Please design the collar that pushes a used tip off a pipette's cone. It hangs on a slide with an outside thread M19 x 1, between levels 2.5 and 7.5, and moves 6 mm down with it. Users take it off by hand to clean the cone. All levels are in mm from the housing's foot, whose mouth is 22.2 mm across at the narrowest place the collar reaches.

Inside it stand fixed parts: a holder, Ø16.6 at -4, Ø16.4 at -9.2 and Ø14.2 at -12.2; then the cone, Ø9.4 at -18.5, Ø6.8 at -24.3 and Ø5.6 at -79.5, narrowing 0.07 mm per mm below that.

The seated tip's rim is at -84.5, with a bore of 5.2 and an outside of 6.6 mm. The collar must not touch it until the slide is pushed. Stripping takes an estimated 23 N; an abusive push is 40 N. Steam at 121 °C and 70% ethanol. 50,000 a year.

The lower end decides whether the tip comes off. Its bore of 5.9 mm clears the cone by 0.26 mm all round and still overlaps the tip's rim by 0.35 mm. That ring is 6.9 mm², so 40 N presses with 40 / 6.9 = 5.8 MPa, which polypropylene bears.

The end stands at -82.6, 1.9 mm above the rim. A tip can seat without touching it, and 4.1 mm of the 6 mm stroke are left for stripping.

From there a slim stem follows the cone, with walls of 0.8 to 1.0 mm and about 0.18 mm of air at the closest. The inside widens upward, so the gap grows as the collar moves down. Above -22.8 it swells to 21.4 mm outside to pass over the holder and into the housing's mouth.

The M19 x 1 thread is 5 mm long and is moulded on a core that unscrews. Unfilled PP takes the steam and the ethanol.

The part in OpenSCAD (millimetres):

```openscad
// Ejector collar.

$fn = 96;

FOOT = 134.5;
RING_D = 19;
RING_Z = 2.5;
RING_THREAD = 5;
BULB = [[10.6, -1], [10.4, -5.5], [9.9, -9], [9.2, -12.2], [8, -15.5], [6.6, -19], [5.1, -22.8]];
TIP_L = 50;
TIP_GAP = 1.9;
COLLAR_END = TIP_L + TIP_GAP - FOOT;

top = RING_Z + RING_THREAD;
neck_r = BULB[len(BULB) - 1][0];
neck_z = BULB[len(BULB) - 1][1];
steps = 16;  // segments per curve span

function span(v) = abs(v[0]) + abs(v[1]);

// End tangent along dir, as fast as the parabola through the three end points
function end_slope(a, b, c, dir) =
    let (h0 = norm(b - a), h1 = norm(c - b),
         d0 = (b - a) / h0, d1 = (c - b) / h1)
    dir * span(d0 - (d1 - d0) * h0 / (h0 + h1)) / span(dir);

// Slopes at the points of a C2 cubic spline, where slope i = a - c * slope i+1
function slopes(p, last, a, c = 0, i = 0) =
    i == len(p) - 2 ? [a - c * last, last] :
    let (h0 = norm(p[i + 1] - p[i]),
         h1 = norm(p[i + 2] - p[i + 1]),
         r = 3 * (h1 / h0 * (p[i + 1] - p[i]) + h0 / h1 * (p[i + 2] - p[i + 1])),
         k = 2 * (h0 + h1) - h1 * c,
         rest = slopes(p, last, (r - h1 * a) / k, h0 / k, i + 1))
    concat([a - c * rest[0]], rest);

function hermite(p0, p1, v0, v1, u) =
    p0 * (1 + 2 * u) * pow(1 - u, 2) + p1 * u * u * (3 - 2 * u)
    + v0 * u * pow(1 - u, 2) - v1 * u * u * (1 - u);

// Spline through the points p, with the directions t0 and t1 at its ends
function spline(p, t0, t1) =
    let (n = len(p) - 1,
         m = slopes(p, end_slope(p[n], p[n - 1], p[n - 2], t1),
                    end_slope(p[0], p[1], p[2], t0)))
    concat(
        [for (i = [0 : n - 1], k = [0 : steps - 1])
            let (h = norm(p[i + 1] - p[i]))
            hermite(p[i], p[i + 1], h * m[i], h * m[i + 1], k / steps)],
        [p[n]]);

function arc_centre(a, b, c) =
    let (q = b - a, s = c - a, qq = q * q, ss = s * s)
    a + [s[1] * qq - q[1] * ss, q[0] * ss - s[0] * qq] / (2 * cross(q, s));

// Shallow hollow arc from a through b to c, without its first point
function hollow_arc(a, b, c) =
    let (o = arc_centre(a, b, c), r = norm(a - o), n = 2 * steps)
    [for (k = [1 : n])
        let (z = a[1] + (c[1] - a[1]) * k / n)
        [o[0] - sqrt(r * r - pow(z - o[1], 2)), z]];

bulb = spline(BULB, [-0.02, -1], [-0.4, -1]);
stem = hollow_arc([neck_r, neck_z], [4.3, -50], [3.75, COLLAR_END]);
inside = spline([[neck_r - 1, neck_z], [6.7, -15.5], [8.6, -8.5], [8.95, -4]],
                [0.35, 1], [0.03, 1]);

module collar() {
    rotate_extrude()
        polygon(concat(
            bulb,
            stem,
            [[2.95, COLLAR_END], [3.3, -50]],
            inside,
            [[9.03, RING_Z], [RING_D / 2, RING_Z], [RING_D / 2, top], [BULB[0][0] + 0.1, top]]
        ));
}

collar();
```
